Design the roof of a 1:50 toy cab. It covers the cab's top edge, carries a beacon, and is where a child leans on the toy. x across, y back, z up, in mm from the ground midway between the axles.

- Clear plastic hood below: flat top at z 59.5, 1.6 thick, with 2.8 holes at (0, 7.3) and (0, 26), open beneath.
- Four pillar heads outside the hood, at the ends of two bars. Their outer faces lie on the cab's six-sided plan, with corners (±14.7, 0.4), (±17.0, 20.5), (±12.6, 35.4). The bars cross the hood's top up to z 60.5, at y 1.7 to 3.7 and 19.7 to 21.2, and must be kept from lifting.
- Beacon: foot 3.4 across at (5.2, 3.3), z 62.8; its 2.4 peg needs a 1.5 grip and room for a head 3.9 across below.
- Highest point: z 66, without the beacon.
- Loads: 50 N down anywhere; 90 N up on the beacon.
- Number: 60,000 a year.

The roof takes the hardest handling of the cab, and it must be fixed to thin clear plastic without screws. Zinc die casting gives a stiff shell with posts that can be spun over, and it is painted yellow.

The shell is 1.3 mm thick and 34.1 mm wide, and follows the cab's six-sided plan. Its top is a shallow dome of 170 mm radius that peaks at z 63.8, with low ribs and a wiper motor as detail.

Two posts carry 2.6 mm tails through the hood's holes, and these are spun over under its ceiling. A rib 18 mm long and 1.3 mm thick crosses each post and lies on the hood, so that a child's 50 N is spread toward the hood's walls.

Two grooves pass over the pillars' bars with 0.2 mm of play, which keeps the bars down but lets the roof seat on the hood. For the beacon there is a flat pad 1.5 mm thick with a 2.6 mm hole, hollowed 4.2 mm wide below for the peg's head.

The model, in FreeCAD:

```python
"""Roof."""

from math import pi, radians, sin, tan
import FreeCAD as App
import Part
from FreeCAD import Vector

WALL, DRAFT = 1.3, 1
POST_D, SHOULDER_D, PEG_D, PLAY = 2.6, 3.4, 2.4, 0.2  # staked posts and pegs
EAVE = 59.5
CROWN = 63.8
TIES, TIE_TOP = ((1.7, 3.7), (19.7, 21.2)), 60.5  # join the pillars' heads under the roof
CEILING_T = 1.6
ROOF = [(0, -5, 35), (14.2, -0.3, 3), (17.3, 20, 12), (12.8, 35.3, 2.5), (0, 36.5, 60)]
CROWN_Y, CROWN_R = 23, 170
ROOF_RIBS = [((8, 4.5), (11.5, 4.5)), ((9, 20), (12.5, 20)), ((7.5, 26), (7.5, 33))]
ROOF_POSTS, ROOF_SEAT_X = (7.3, 26), 9
BEACON = (5.2, 3.3, 62.8)
BEACON_D = 3.4
BEACON_PAD = 1.5


def whole(half):
    """The symmetric outline of a half that begins and ends at x = 0."""
    return half + [(-u, v, radius) for u, v, radius in half[-2:0:-1]]


def outline(corners, inset, z):
    """A wire at z around the rounded corners (x, y, radius), moved inwards by inset."""
    points = [Vector(u, v, z) for u, v, _ in corners]
    arcs = []
    for i, (_, _, radius) in enumerate(corners):
        point = points[i]
        back = (points[i - 1] - point).normalize()
        ahead = (points[(i + 1) % len(points)] - point).normalize()
        inwards = (back + ahead).normalize()
        angle = back.getAngle(ahead) / 2
        centre = point + inwards * (radius / sin(angle))
        reach = radius / tan(angle)
        scale = (radius - inset) / radius
        start = centre + (point + back * reach - centre) * scale
        end = centre + (point + ahead * reach - centre) * scale
        arcs.append(Part.Arc(start, centre - inwards * (radius - inset), end))
    edges = []
    for i, arc in enumerate(arcs):
        edges.append(Part.LineSegment(arcs[i - 1].EndPoint, arc.StartPoint).toShape())
        edges.append(arc.toShape())
    return Part.Wire(edges)


def tapered(corners, z0, z1, taper, inset=0):
    """A prism on the outline at z0 that narrows towards z1."""
    narrowing = abs(z1 - z0) * tan(radians(taper))
    sections = [outline(corners, inset, z0), outline(corners, inset + narrowing, z1)]
    return Part.makeLoft(sections, True, True)


def column(at, d, z0, z1):
    """A cylinder along z, d across."""
    return Part.makeCylinder(d / 2, z1 - z0, Vector(*at, z0))


def stud(at, d, top, grip, staked):
    """A stud that hangs from top through the grip, with its staked head or with the tail that makes it."""
    head, spread = d / 4, 1.6
    shank = column(at, d, top - grip - (0 if staked else head * spread**2), top)
    if staked:
        shank = shank.fuse(column(at, d * spread, top - grip - head, top - grip))
    return shank


def crowned(prism, drop):
    """A prism on the eave, cut off by the roof's crown or by a sphere drop below it."""
    sphere = Part.makeSphere(CROWN_R - drop)
    sphere.rotate(Vector(0, 0, 0), Vector(0, 1, 0), 90)
    sphere.translate(Vector(0, CROWN_Y, CROWN - CROWN_R))
    return prism.common(sphere)


def round_crown(solid, radius):
    """Fillet the edges around the spherical top."""
    crown = next(face for face in solid.Faces if isinstance(face.Surface, Part.Sphere))
    return solid.makeFillet(radius, crown.Edges)


def roof_room():
    room = crowned(tapered(whole(ROOF), EAVE, CROWN + 1, 10, WALL), WALL)
    room = round_crown(room, 0.4)
    room = room.fuse(column(BEACON[:2], BEACON_D + 0.8, EAVE, BEACON[2] - BEACON_PAD))
    for front, back in TIES:
        profile = Part.makePolygon([
            Vector(-20, front - 0.3, EAVE),
            Vector(-20, front - PLAY, TIE_TOP + PLAY),
            Vector(-20, back + PLAY, TIE_TOP + PLAY),
            Vector(-20, back + 0.3, EAVE),
            Vector(-20, front - 0.3, EAVE),
        ])
        tie = Part.Face(profile).extrude(Vector(40, 0, 0))
        room = room.fuse(tie)
    return room


staked = True

x, y, seat = BEACON
roof = crowned(tapered(whole(ROOF), EAVE, CROWN + 1, 10), 0)
roof = round_crown(roof, 1.2)

for (x0, y0), (x1, y1) in ROOF_RIBS:
    a, b = Vector(x0, y0, EAVE), Vector(x1, y1, EAVE)
    along = (b - a).normalize() * 0.5
    side = Vector(-along.y, along.x, 0)
    slot = Part.Wire([
        Part.LineSegment(a - side, b - side).toShape(),
        Part.Arc(b - side, b + along, b + side).toShape(),
        Part.LineSegment(b + side, a + side).toShape(),
        Part.Arc(a + side, a - along, a - side).toShape(),
    ])
    rib = crowned(Part.Face(slot).extrude(Vector(0, 0, CROWN + 1 - EAVE)), -0.25)
    roof = roof.fuse(rib).fuse(rib.mirror(Vector(0, 0, 0), Vector(1, 0, 0)))

# wiper motor
motor_top = seat - 0.7
sections = []
for z in (EAVE, motor_top):
    inset = (z - EAVE) * tan(radians(DRAFT))
    sections.append(Part.makePolygon([
        Vector(-2 + inset, -3.5 + inset, z),
        Vector(2 - inset, -3.5 + inset, z),
        Vector(2 - inset, -inset, z),
        Vector(-2 + inset, -inset, z),
        Vector(-2 + inset, -3.5 + inset, z),
    ]))
motor = Part.makeLoft(sections, True, True)
motor = motor.makeFillet(0.8, [edge for edge in motor.Edges if edge.BoundBox.ZLength > 1])
motor = motor.makeFillet(0.5, max(motor.Faces, key=lambda face: face.CenterOfMass.z).Edges)
roof = roof.fuse(motor).cut(roof_room())

roof = roof.fuse(column((x, y), BEACON_D + 0.6, seat - BEACON_PAD, seat))
roof = roof.cut(column((x, y), PEG_D + PLAY, EAVE, CROWN))

for y in ROOF_POSTS:
    top = CROWN - WALL / 2 - (CROWN_Y - y) ** 2 / (2 * CROWN_R)
    height = top - EAVE
    shoulder_r = (SHOULDER_D + 0.6) / 2
    shoulder = Part.makeCone(
        shoulder_r, shoulder_r + height * tan(radians(DRAFT)), height, Vector(0, y, EAVE)
    )
    # a rib that lies on the glazing
    pad = [
        (-ROOF_SEAT_X, y - WALL / 2, 0.5),
        (ROOF_SEAT_X, y - WALL / 2, 0.5),
        (ROOF_SEAT_X, y + WALL / 2, 0.5),
        (-ROOF_SEAT_X, y + WALL / 2, 0.5),
    ]
    rib = tapered(pad, top, EAVE, DRAFT)
    roof = roof.fuse(shoulder).fuse(rib).fuse(stud((0, y), POST_D, EAVE, CEILING_T, staked))

result = roof.removeSplitter()
Part.show(result)
```
